A thin steel bellows seals the moving stem of a vacuum interrupter. Hot metal from the arc above could pierce it, so it needs a cover that travels with the stem. The datum is the underside of the stem's shoulder, with the contacts open.

- **Stem:** 28 mm round below the datum; the shoulder above is 36 mm round.
- **Bellows:** 52 mm outside, from 1 to 51 mm below the datum. It is 38 mm inside, with air within and vacuum outside. Its upper end is brazed to the underside of the cover's top, which closes it to the stem, and moves with it; the skirt may not rub on the bellows.
- **Contacts:** 58 mm round, above the datum.
- **Fixed shield:** 68 mm bore, ending 5.5 mm below the datum. Keep 5 mm from it, also when the stem has risen 9 mm.
- **Voltage:** 75 kV impulse across the open contacts; no sheet edge may stand free.
- **Conditions:** high vacuum; a furnace at about 800 °C; 10,000 operations.
- **Quantity:** 6,000 a year, without large press tools.

Arc metal flies in straight lines from contacts 58 mm across. An inverted cup whose rim is wider than that shades the 52 mm bellows: a path that clears the rim on its way out cannot turn back in below it. The skirt therefore need not cover all 50 mm of the bellows, and 22 mm is enough.

The skirt is 58 mm outside, which leaves 5 mm to the fixed shield. Inside it is 56 mm, 2 mm clear of the bellows all round. Its edge is curled outward and up, to 62 mm, which tucks the cut edge in beside the skirt. With the stem fully raised, the curl is still 5 mm below the fixed shield's end.

The flat top centres on the stem by a 28.1 mm hole, and is brazed to the shoulder. The bellows' end is brazed to its underside. Both joints hold the vacuum against the air inside the bellows, so they must run all round and be leak-tight.

It is spun from 1 mm 304L, which stands furnace and droplets, and so needs no press tool.

The model, in CadQuery:

```python
"""Bellows shield."""

import cadquery as cq

CAP_T = 1
STEM_D = 28
BELLOWS_SHIELD = (58, 22, STEM_D + 0.1)
CURL_R = 1.5
CURL_LEG = 1

(d, length, hole), t = BELLOWS_SHIELD, CAP_T
r = d / 2
out = r - t + 2 * CURL_R
curl_z = CURL_R - length
tip = curl_z + CURL_LEG

result = (
    cq.Workplane("XZ")
    .moveTo(hole / 2, 0)
    .lineTo(hole / 2, -t)
    .lineTo(r - 4 * t, -t)
    .tangentArcPoint((r - t, -4 * t), relative=False)
    # The skirt's edge, curled outward and up.
    .lineTo(r - t, curl_z)
    .tangentArcPoint((out, curl_z), relative=False)
    .lineTo(out, tip)
    .lineTo(out - t, tip)
    .lineTo(out - t, curl_z)
    .tangentArcPoint((r, curl_z), relative=False)
    .lineTo(r, -4 * t)
    .tangentArcPoint((r - 4 * t, 0), relative=False)
    .close()
    .revolve(360, (0, 0, 0), (0, 1, 0))
)
```
